A 6 mm hard-steel blade is held to the hub of a combat robot's rotor by six screws. Their heads need a common seat on the blade's free side.

- Datum: the rotor's axis and the blade's flat face.
- The hub's spigot, 17.95 mm in diameter, passes through.
- Six M3 button-head screws stand evenly on a 24 mm circle; heads are 5.7 mm across.
- The screws are 16 mm long and need at least 8 mm of thread in the hub, beyond the blade.
- Speed up to 22,900 rpm, with violent shocks.
- Stay within 34 mm diameter, as a fixed bracket passes close by.
- Two a year; it comes off whenever the blade is changed.

Separate washers do not fit: a 7 mm M3 washer on the 24 mm circle would reach in to a radius of 8.5 mm, and the spigot's is almost 9. One ring solves that and spreads the clamping over the blade.

It is flat, so I laser-cut it from 1.5 mm aluminium 7075-T6. That thickness leaves 16 − 6 − 1.5 = 8.5 mm of screw for the hub.

The bore is 18.4 mm, clear of the spigot, because the spigot centres the blade directly and the ring need not locate anything. The outside is 32 mm, which puts 1.15 mm of ring beyond the screw heads and keeps clear of the bracket. Six 3.4 mm holes pass the screws.

Spinning hardly loads it: 2,800 × 0.016² × 2,400² is about 4 MPa at the rim.

CAD program (OpenSCAD, mm):

```openscad
// Clamp ring.

$fn = 96;

GAP = 0.2;  // added to the bore's radius, to clear the spigot
SPIGOT_D = 18;
HUB_PCD = 24;
HUB_SCREWS = 6;
RING_D = 32;
RING_T = 1.5;
CLEAR_M3 = 3.4;

module hub_holes() {
    for (k = [0 : HUB_SCREWS - 1])
        rotate(360 * k / HUB_SCREWS)
            translate([HUB_PCD / 2, 0])
                circle(d = CLEAR_M3);
}

linear_extrude(RING_T)
    difference() {
        circle(d = RING_D);
        circle(r = SPIGOT_D / 2 + GAP);
        hub_holes();
    }
```
